- Datum: front face of the piston's widest part, the rim; the rod leaves forward.
- It drives a rod from air pressure in a 32 mm bore, and is the rod's second support.
- Rod: 11.96 mm end with an M6 thread, pulled in by an M6 x 16 socket screw and sealed by an O-ring 11.5 x 1.5.
- It carries an X-ring 28.3 x 1.78, a split guide ring 32 x 29 x 2.5, a split ring magnet 27 x 21 x 2.5, and a 4.2 mm rubber pad on each face (bead bore 14 mm, 0.8 mm thick).
- The 90 mm stroke leaves the piston only 9.1 mm between the cap spigots, and each pad needs 1.2 mm of that. Inside the spigots are 28.5 mm recesses, 3 mm deep in front and 7 mm behind; the rear one has a 13 mm well, 4.7 mm deeper.
- Loads: 490 N across the guide ring, 804 N of air, 2.2 kN pulling on the rod at a stop.
- 5,000 a year.

Guide ring and rod seat have to run true and stiff, so this is one piece of 6061-T6, turned from bar with seat and grooves in a single chucking.

The rim can be only 9.1 - 2 × 1.2 = 6.7 mm long. The X-ring groove goes at the front, and the guide ring behind it, as far from the rod's bush as the rim allows, because a longer span lowers its load. The rim is 31.7 mm across, so the ring touches the bore and the metal doesn't.

The magnet needs no bore contact, so it sits on a 27 mm boss, 4 mm long, that enters the rear recess.

The rod goes 5.2 mm past the datum, with its O-ring groove inside the seat. Under the screw head 5 mm of metal remains. At 10 N m the screw pulls about 8 kN, well over the 2.2 kN at a stop. Its head projects into the well. A 14.8 mm barb on each hub holds a pad.

The model, in CadQuery:

```python
"""Piston. One turned piece; the front face of its rim lies on z = 0. Rod seat, seal groove and band groove run true to each other."""

import math
import cadquery as cq

BORE = 32
STROKE = 90
BODY_L = 134.5
CAP_T = 14.5
BARREL_L = BODY_L - 2 * CAP_T
BREAK = 0.3  # broken edges and small lead-ins
LEAD_L, LEAD_ANGLE = 1, 20  # lead-in at the mouth of the rod seat: length, and degrees from the axis
SPIGOT_L = 3.2
PAD_ROOM = 1.2  # between the piston's rim and a spigot as the pad lands
BARB_D, PAD_GROOVE_D, PAD_GROOVE_W = 14.8, 14, 0.8  # the pad snaps over this
RIM_D, RIM_L = BORE - 0.3, BARREL_L - STROKE - 2 * (SPIGOT_L + PAD_ROOM)  # the rim never touches the bore
SEAL_GROOVE_D, SEAL_GROOVE_W, SEAL_AT = 28.9, 2, 0.8  # squeeze 12%, fill 76%
BAND_D = BORE - 0.05
BAND_T = 1.5
BAND_W = 2.5
BAND_ID = BAND_D - 2 * BAND_T
SIDE_PLAY = 0.1  # of band and magnet in their grooves
BAND_AT = 3.5  # behind the seal, as far from the bush as the rim allows
MAGNET_OD = 27
MAGNET_ID = 21
MAGNET_T = 2.5
BOSS_L = 4  # behind the rim; it carries the magnet and the rear pad
PISTON_L = RIM_L + BOSS_L  # between the pads
HUB_H = 2  # on each face
SEAT_D, SEAT_DEPTH = 11.98, 5.2  # H7, slip fit on the ground rod
PISTON_GROOVE_D, PISTON_GROOVE_W, PISTON_GROOVE_AT = 14.4, 1.85, 1.2  # inside the seat; squeeze 19%, fill 78%
SCREW_SEAT = SEAT_DEPTH + 5  # under the piston screw's head
CLEAR_D = 6.6
COUNTERBORE_D = 11
LEAD_SLOPE = math.tan(math.radians(LEAD_ANGLE))


def half_section(*points):
    """A closed outline of (radius, z) points, to revolve about z."""
    return cq.Workplane("XZ").polyline(points).close()


def groove(root_d, outer_d, at, width):
    """The section of a groove between two diameters, from z = at."""
    return half_section((root_d / 2, at), (outer_d / 2, at), (outer_d / 2, at + width), (root_d / 2, at + width))


rim, boss, seat, back = RIM_D / 2, MAGNET_OD / 2, SEAT_D / 2, PISTON_L + HUB_H
hub = [(PAD_GROOVE_D / 2, 0), (PAD_GROOVE_D / 2, PAD_GROOVE_W), (BARB_D / 2, PAD_GROOVE_W), (BARB_D / 2, HUB_H - BREAK), (BARB_D / 2 - BREAK, HUB_H), (0, HUB_H)]
piston = half_section(
    *[(r, -z) for r, z in hub[::-1]],
    (rim - BREAK, 0), (rim, BREAK), (rim, RIM_L),
    (boss, RIM_L), (boss, PISTON_L - BREAK), (boss - BREAK, PISTON_L),
    *[(r, PISTON_L + z) for r, z in hub],
).revolve()
for section in (
    groove(SEAL_GROOVE_D, BORE, SEAL_AT, SEAL_GROOVE_W),
    groove(BAND_ID, BORE, BAND_AT, BAND_W + SIDE_PLAY),
    groove(MAGNET_ID, BORE, RIM_L, MAGNET_T + SIDE_PLAY),
):
    piston = piston.cut(section.revolve())
bore = half_section(
    (0, -HUB_H), (seat + LEAD_L * LEAD_SLOPE, -HUB_H), (seat, LEAD_L - HUB_H), (seat, SEAT_DEPTH),
    (CLEAR_D / 2, SEAT_DEPTH), (CLEAR_D / 2, SCREW_SEAT),
    (COUNTERBORE_D / 2, SCREW_SEAT), (COUNTERBORE_D / 2, back - BREAK), (COUNTERBORE_D / 2 + BREAK, back), (0, back),
).revolve()
piston = piston.cut(bore)
piston = piston.cut(groove(CLEAR_D, PISTON_GROOVE_D, PISTON_GROOVE_AT, PISTON_GROOVE_W).revolve())

result = piston
```
